At the top of a prosthesis drive, a roller screw turns in two angular contact bearings. The part locks their inner rings on the screw and carries the magnet that an encoder reads.

Datum: the upper face of the top inner ring.
- Screw end: M10 × 1, standing 5 mm above the datum, with a 5 mm hexagon socket in its end by which it is held during tightening.
- Inner ring: 15 mm outside. The outer ring must not be touched.
- Magnet: disc, 12 × 2 mm, magnetised across its diameter. The encoder board's underside is at 9.7 mm and wants about 2 mm of gap.
- Load: the screw pulls down with 4 kN at peak, and this part passes that to the inner rings.
- Speed: 3,800 rpm, inside a 20 mm bore.
- 60 a year.

Two jobs set the material: 4 kN through a short thread, and a magnet whose field must reach the encoder undisturbed. Stainless 303 is strong enough, hardly magnetic and turns well.

The nut is a 15 mm hexagon, 17.3 over its corners, so it turns freely in the 20 mm bore. Its lowest 1 mm is a round nose of 14 mm, which bears on the inner ring alone. The pressure there is 4,000 / 75 mm² = 53 MPa.

Height follows from the magnet. The nut is 7 mm high with a seat 12.05 across and 1.5 deep, so the magnet's face ends at 7.5 mm, 2.2 below the board. The M10 × 1 thread below the seat is 5.5 mm long, and the screw fills 5 of it.

The hole runs right through. A key can hold the screw's socket while the nut is tightened, and the magnet is glued in afterwards over the opening. The screw reverses at every step, which can work a plain nut loose, so the thread goes together with threadlocker, kept out of the bearings.

CAD program (CadQuery, mm):

```python
"""Magnet nut. Locks the thrust bearings on the screw and carries the rotor encoder's magnet."""

import math

import cadquery as cq

MAGNET = (12, 2)
LEAD_IN = 0.3
GLUE_GAP = 0.05
HUB_NOSE = (14, 0.8)
NUT_FLATS, NUT_HEIGHT, NUT_NOSE, NUT_SEAT = 15, 7, 1, 1.5
JOURNAL_THREAD = (10, 1)

nut = (
    cq.Workplane("XY", origin=(0, 0, NUT_NOSE))
    .polygon(6, NUT_FLATS / math.cos(math.pi / 6))
    .extrude(NUT_HEIGHT - NUT_NOSE)
    .faces("<Z")
    .workplane()
    .circle(HUB_NOSE[0] / 2)  # it bears on the inner ring alone
    .extrude(NUT_NOSE)
)

# A hole that takes the magnet, with a lead-in.
nut = (
    nut.faces(">Z")
    .workplane()
    .cboreHole(JOURNAL_THREAD[0], MAGNET[0] + GLUE_GAP, NUT_SEAT)
    .faces(">Z")
    .edges("%CIRCLE")
    .chamfer(LEAD_IN)
)

result = nut
```
